We need 10,000 a year of the car-side half of a right-handed mecanum wheel. It takes the drive and closes the wheel. Measure from the wheel's centre, z toward the car.

- **Drive:** a hexagonal coupling, 7.4 across flats at its shoulder at z = 15.9, tapering to 7.2 at z = 4.8. Stall torque 0.08 N m.
- **Outer half:** meets this one at z = 4.8. Four 4.4 mm spigots stand 1 mm proud of that plane, at radius 11.3 and 45 degrees to x, with pilots for 2.2 x 8 tapping screws down to z = -2.
- **Rollers:** eight, 12 mm across, 22.4 long, on 2 x 27 pins already standing in the outer half. Pin middles lie at radius 23.5, every 45 degrees from x; the first points along (0, 0.707, 0.707). This half traps the +z ends.

One roller may carry 3.2 N. Beyond radius 13 stay below z = 16, where the car's frame passes; the floor limits the radius to 29.2.

Eight pins have to find their seats at once, by hand. So the seats here are loose, 2.12 for a 2 mm pin, and open in 0.6 funnels. They trap the pins but need not grip them. Like the rest of the part they draw along the axle, so ABS in a two-plate mould does it without slides.

Torque enters through a 10.8 sleeve. Its hexagonal hole is 7.54 across at the mouth and tapers by 0.6 degrees like the coupling, which leaves 0.07 a side over the full 11 mm.

Four sockets, 4.55 across, take the spigots and centre the halves. The screws pass 2.4 holes and seat at z = 7.2, with 1.4 of plastic under each head and 6.6 mm of screw in the spigot's boss.

The dished floor is 1.2 thick, and its inside corners are rounded to 0.6. Beyond it, eight cored lobes carry the seats and reach a radius of about 28.5.

The model, in build123d:

```python
"""Inner hub right."""

import functools
import math
from build123d import *

WHEEL_R = 29.5
DRAFT = 0.6
LEAD_IN = 0.3  # chamfer at the mouths of bores
ROLLERS = 8
ROLLER_ANGLE = 45
ROLLER_D = 12
ROLLER_R = WHEEL_R - ROLLER_D / 2
CORE_L = 22.4
ROLLER_PLAY = 0.2
PIN_D, ROLLER_PIN_L, PIN_PLAY, PIN_FUNNEL = 2, 27, 0.12, 0.6
HUB_SPLIT, HUB_FACE, HUB_WALL, RIM_T, DRUM_R = 4.8, 14.2, 1.2, 1.6, 16.8
HUB_FILLET = HUB_WALL / 2  # the drum's inside corners, and the roots of its bosses
LOBE = [(11, 24.2, 2.5), (17.5, 28.6, 2), (27.5, 28.8, 3), (37, 24.8, 8)]  # corners of one lobe: angle, radius, rounding
VALLEY = [(11, 34), (35, 17.2), (57, 34)]  # the notch behind a lobe: angle, radius
VALLEY_ANGLE, VALLEY_SLOPE, POCKET_W = 28, 37, 7.8
LOBE_CORE = [(14.8, 6.4, 0.8), (21.2, 6.4, 1.2), (21.2, 12.6, 1.5), (17.4, 12.6, 1), (12.6, 9.8, 0.8)]
CROWN = [(23.6, HUB_FACE), (27.1, 12.8), (29.4, 9.4)]  # the lobes fall away from the face along this arc
UNDERSIDE, LOBE_EDGE_R = [(26, HUB_SPLIT), (29.4, 7.4)], 0.6
DISH_R = 16.3
INNER_DISH_FLOOR, SLEEVE_D, SLEEVE_TOP = 12, 10.8, 15.9
HUB_SCREW_R = 11.3
HUB_SCREW_D = 2.2
HUB_BOSS_D = 4.4
HUB_PILOT = 1
HUB_SCREW_SEAT = 7.2
COUPLING_AF = 7.4
UP = (Align.CENTER, Align.CENTER, Align.MIN)


def polar(angle, radius):
    return radius * math.cos(math.radians(angle)), radius * math.sin(math.radians(angle))


def posts(places, d, z0, z1, mode=Mode.ADD, taper=0):
    """Round posts or holes from z0 to z1, of diameter d at z0."""
    with BuildSketch(Plane.XY.offset(z0)) as circles:
        with Locations(*places):
            Circle(d / 2)
    extrude(circles.sketch, abs(z1 - z0), dir=(0, 0, math.copysign(1, z1 - z0)), mode=mode) if not taper else cones(places, d, z0, z1, taper, mode)


def cones(places, d, z0, z1, taper, mode):
    far = d / 2 - abs(z1 - z0) * math.tan(math.radians(taper))
    with Locations(*[(x, y, min(z0, z1)) for x, y in places]):
        Cone(*((d / 2, far) if z1 > z0 else (far, d / 2)), abs(z1 - z0), align=UP, mode=mode)


def lead_in(places, d, z, inward):
    """Chamfers the mouths, at z, of holes that run up (1) or down (-1) from there."""
    cones(places, d + 2 * LEAD_IN, z, z + inward * 1.5 * LEAD_IN, 45, Mode.SUBTRACT)


def bore(places, d, z0, z1, taper=0):
    """Holes with a lead-in at z0."""
    posts(places, d, z0, z1, Mode.SUBTRACT, taper)
    lead_in(places, d, z0, math.copysign(1, z1 - z0))


def outline(corners, plane=Plane.XY):
    """A sketch through (x, y) or (x, y, rounding) corners."""
    with BuildSketch() as shape:
        with BuildLine():
            Polyline([c[:2] for c in corners], close=True)
        make_face()
        for radius in sorted({c[2] for c in corners if len(c) > 2}):
            fillet([v for v in shape.vertices() if any(len(c) > 2 and c[2] == radius and math.dist(c[:2], (v.X, v.Y)) < 1e-4 for c in corners)], radius)
    face = shape.face()
    return plane * (face if face.normal_at().Z > 0 else -face)


def creases(part):
    """The edges at which two faces meet at an angle."""
    normals = {}
    for face in part.faces():
        for edge in face.edges():
            normals.setdefault(edge, []).append(face.normal_at(edge @ 0.5))
    return [edge for edge, pair in normals.items() if len(pair) == 2 and pair[0].get_angle(pair[1]) > 6]


def roller_plane(hand=1):
    """z along a roller, x away from the axle."""
    return Plane((ROLLER_R, 0, 0), (1, 0, 0), (0, hand * math.sin(math.radians(ROLLER_ANGLE)), math.cos(math.radians(ROLLER_ANGLE))))


def round_the_hub(shape):
    return [shape.rotate(Axis.Z, k * 360 / ROLLERS) for k in range(ROLLERS)]


def roller_pocket(reach=34):
    """The room round one roller's end, open toward the wheel's middle plane."""
    floor = DRUM_R + 0.2 - ROLLER_R
    with BuildPart() as pocket:
        with BuildSketch(roller_plane().offset(CORE_L / 2 + ROLLER_PLAY)):
            with BuildLine():
                Line((floor - 2, 16), (floor + 0.2, -4.6))
                knee = TangentArc((floor + 0.2, -4.6), (floor + 3.6, -POCKET_W), tangent=(2.2, -20.6))
                Polyline(knee @ 1, (reach - ROLLER_R, -POCKET_W), (reach - ROLLER_R, 16), (floor - 2, 16))
            make_face()
        extrude(amount=-CORE_L)
        split(bisect_by=Plane.XY.offset(HUB_FACE - RIM_T), keep=Keep.BOTTOM)
        split(bisect_by=Plane.XY.offset(HUB_SPLIT - 1))
    return pocket.part


def pin_seat(width, funnel):
    """The slot that traps a roller pin's end, with a funnel at its mouth; it draws straight out along the axle."""
    c, half, mouth = math.cos(math.radians(ROLLER_ANGLE)), width / 2, CORE_L / 2 + ROLLER_PLAY
    tip, roof = (ROLLER_PIN_L / 2 + PIN_D / 2 - 0.1) * c, (PIN_D + PIN_PLAY) / 2 / c
    flank = [(half + funnel + 0.2, mouth - 0.2), (half, mouth + funnel), (half, ROLLER_PIN_L)]
    with BuildPart() as seat:
        extrude(outline([(HUB_SPLIT, HUB_SPLIT), (tip + 0.05, HUB_SPLIT), (tip, tip - roof + 0.4), (tip - roof + 0.2, tip + 0.2), (HUB_SPLIT, HUB_SPLIT + roof)], Plane.YZ.offset(ROLLER_R)), PIN_D, both=True)
        extrude(roller_plane().location * outline(flank + [(-x, z) for x, z in reversed(flank)], Plane.XZ), ROLLER_D, both=True, mode=Mode.INTERSECT)
    return seat.part


def lobe_core():
    """Cores out the root of a lobe; its roof follows the valley."""
    with BuildPart() as core:
        mouth = outline(LOBE_CORE)
        loft([Pos(0, 0, HUB_SPLIT - 0.5) * mouth, Pos(0, 0, HUB_FACE - RIM_T) * scale(mouth, 0.92, about=mouth.center(), mode=Mode.PRIVATE)], ruled=True)
        split(bisect_by=Plane((*polar(VALLEY_ANGLE, VALLEY[1][1]), HUB_FACE - RIM_T), z_dir=(*polar(VALLEY_ANGLE, math.tan(math.radians(VALLEY_SLOPE))), 1)), keep=Keep.BOTTOM)
    return core.part


@functools.cache
def flange():
    """The zigzag flange that both hub halves carry, right-handed."""
    rim = lambda z, less: outline([(*polar(a + k * 360 / ROLLERS, r - less), rounding) for k in range(ROLLERS) for a, r, rounding in LOBE], Plane.XY.offset(z))
    down = Vector(*polar(VALLEY_ANGLE, 1), -math.tan(math.radians(VALLEY_SLOPE))).normalized()
    notch = outline([polar(*VALLEY[0]), (*polar(*VALLEY[1]), 1.6), polar(*VALLEY[2])], Plane.XY.offset(HUB_FACE + 0.1))
    valley = Solid.extrude(notch, down * 16)
    with BuildPart() as ring:
        loft([rim(HUB_SPLIT - 1, 0), rim(HUB_FACE + 1, 0.35)], ruled=True)
        with BuildSketch(Plane.XZ):
            with BuildLine():
                ThreePointArc(CROWN)
                Polyline(CROWN[0], (0, HUB_FACE), (0, HUB_SPLIT), *UNDERSIDE, CROWN[-1])
            make_face()
        revolve(axis=Axis.Z, mode=Mode.INTERSECT)
        add(round_the_hub(valley), mode=Mode.SUBTRACT)
        fillet([e for e in creases(ring.part) if (e @ 0.5).Z > UNDERSIDE[-1][1] + 0.2], LOBE_EDGE_R)
        for room in (roller_pocket(), lobe_core()):
            add(round_the_hub(room), mode=Mode.SUBTRACT)
        posts([(0, 0)], 2 * DRUM_R - 1, 0, HUB_FACE + 1, Mode.SUBTRACT)
    return ring.part


HUB_SCREWS = [polar(45 + 90 * k, HUB_SCREW_R) for k in range(4)]


@functools.cache
def make_inner_hub_right():
    under, inside, boss_r = INNER_DISH_FLOOR - HUB_WALL, DRUM_R - HUB_WALL, HUB_BOSS_D / 2 + 1.15
    with BuildPart() as boss:
        revolve(outline([(0, HUB_SPLIT), (boss_r, HUB_SPLIT), (boss_r + 0.1, under, HUB_FILLET), (boss_r + 0.8, under), (boss_r + 0.8, under + 0.5), (0, under + 0.5)], Plane.XZ), Axis.Z)
    with BuildPart() as hub:
        revolve(outline([(DRUM_R - 0.1, HUB_SPLIT), (DRUM_R, HUB_FACE), (DISH_R, HUB_FACE), (DISH_R - 1.2, INNER_DISH_FLOOR, HUB_FILLET), (SLEEVE_D / 2, INNER_DISH_FLOOR, HUB_FILLET), (SLEEVE_D / 2 - 0.1, SLEEVE_TOP),
                         (0, SLEEVE_TOP), (0, HUB_SPLIT), (SLEEVE_D / 2 - 0.1, HUB_SPLIT), (SLEEVE_D / 2, under, HUB_FILLET), (inside, under, HUB_FILLET), (inside + 0.1, HUB_SPLIT)], Plane.XZ), Axis.Z)
        with Locations(*HUB_SCREWS):
            add(boss.part)
        bore(HUB_SCREWS, HUB_BOSS_D + 0.15, HUB_SPLIT, HUB_SPLIT + HUB_PILOT)
        posts(HUB_SCREWS, HUB_SCREW_D + 0.2, HUB_SPLIT, HUB_SCREW_SEAT, Mode.SUBTRACT)
        posts(HUB_SCREWS, HUB_BOSS_D + 0.2, HUB_SCREW_SEAT, HUB_FACE, Mode.SUBTRACT, taper=-1)
        with BuildSketch(Plane.XY.offset(SLEEVE_TOP)):
            RegularPolygon(COUPLING_AF / 2 + 0.07, 6, major_radius=False)
        extrude(amount=HUB_SPLIT - SLEEVE_TOP, taper=DRAFT, mode=Mode.SUBTRACT)
        add(flange())
        add(round_the_hub(pin_seat(PIN_D + PIN_PLAY, PIN_FUNNEL)), mode=Mode.SUBTRACT)
    return hub.part


result = make_inner_hub_right()
```
